A plate reader's filters sit in a block that the user pulls out of its bay by hand, with up to 14 N; this part closes the block's outer end, gives the fingers a hold and keeps room light out of the bay. From the centre of that end, the block is 32 × 72 mm with R6.5 corners, except for R9 at (16,−36), and has M3 threads at (9,24) and (−9,−24); the bay is 0.15 mm larger all round, its mouth has a 1.5 mm chamfer, and its flat outer face lies 7 mm beyond the block's end when the block is home. A 2 mm foam gasket on that face should be squeezed to 1.5 mm. One is needed per reader, 800 a year.

Plug, flange and grip are one piece, milled from an aluminium block in two set-ups and black anodised. A moulding would need its own tool for only 800 a year.

The plug follows the block's outline 0.2 mm inside it, odd corner included, so it never touches the bay before the block does. It is 8.5 mm thick: 7 mm to the bay's outer face plus 1.5 for the squeezed gasket. The block's own stop thus sets the squeeze.

The flange is 41 × 81 × 3.5 mm and laps the block by 4.5 mm all round. After the play and the chamfer, 2.85 mm of foam still bears on flat metal.

The grip is a rib 8 mm thick, 40 long and 18 high, for finger and thumb. The screws sit diagonally, one on each side of it, where their heads clear the rib.

The part in OpenSCAD (millimetres):

```openscad
// Cube cap.

$fn = 96;

CUBE_W = 32;
CUBE_H = 72;
CUBE_R = 6.5;
KEY_R = 9;
CAP_T = 12;
CAP_HOLES = [[9, 24], [-9, -24]];
CAP_LAP = 4.5;
CAP_FLANGE = 3.5;
CLEAR_3 = 3.4;
eps = 0.01;

module holes(points, d, depth) {
    for (p = points)
        translate([p[0], p[1], -eps])
            cylinder(d = d, h = depth + 2 * eps);
}

module cube_outline(grow) {
    x = CUBE_W / 2 + grow;
    y = CUBE_H / 2 + grow;
    hull() {
        translate([x - KEY_R, -y + KEY_R]) circle(KEY_R);
        for (s = [[1, 1], [-1, 1], [-1, -1]])
            translate([s[0] * (x - CUBE_R), s[1] * (y - CUBE_R)]) circle(CUBE_R);
    }
}

module rounded_rectangle(w, h, r) {
    hull()
        for (x = [-1, 1], y = [-1, 1])
            translate([x * (w / 2 - r), y * (h / 2 - r)]) circle(r);
}

module slot(length, width) {
    hull()
        for (y = [-1, 1])
            translate([0, y * (length - width) / 2]) circle(d = width);
}

difference() {
    union() {
        linear_extrude(CAP_T - CAP_FLANGE + eps)
            cube_outline(-0.2);
        translate([0, 0, CAP_T - CAP_FLANGE])
            linear_extrude(CAP_FLANGE)
                rounded_rectangle(CUBE_W + 2 * CAP_LAP, CUBE_H + 2 * CAP_LAP, 8);
        translate([0, 0, CAP_T - eps])
            linear_extrude(18 + eps)
                slot(40, 8);
    }
    holes(CAP_HOLES, CLEAR_3, CAP_T);
}
```
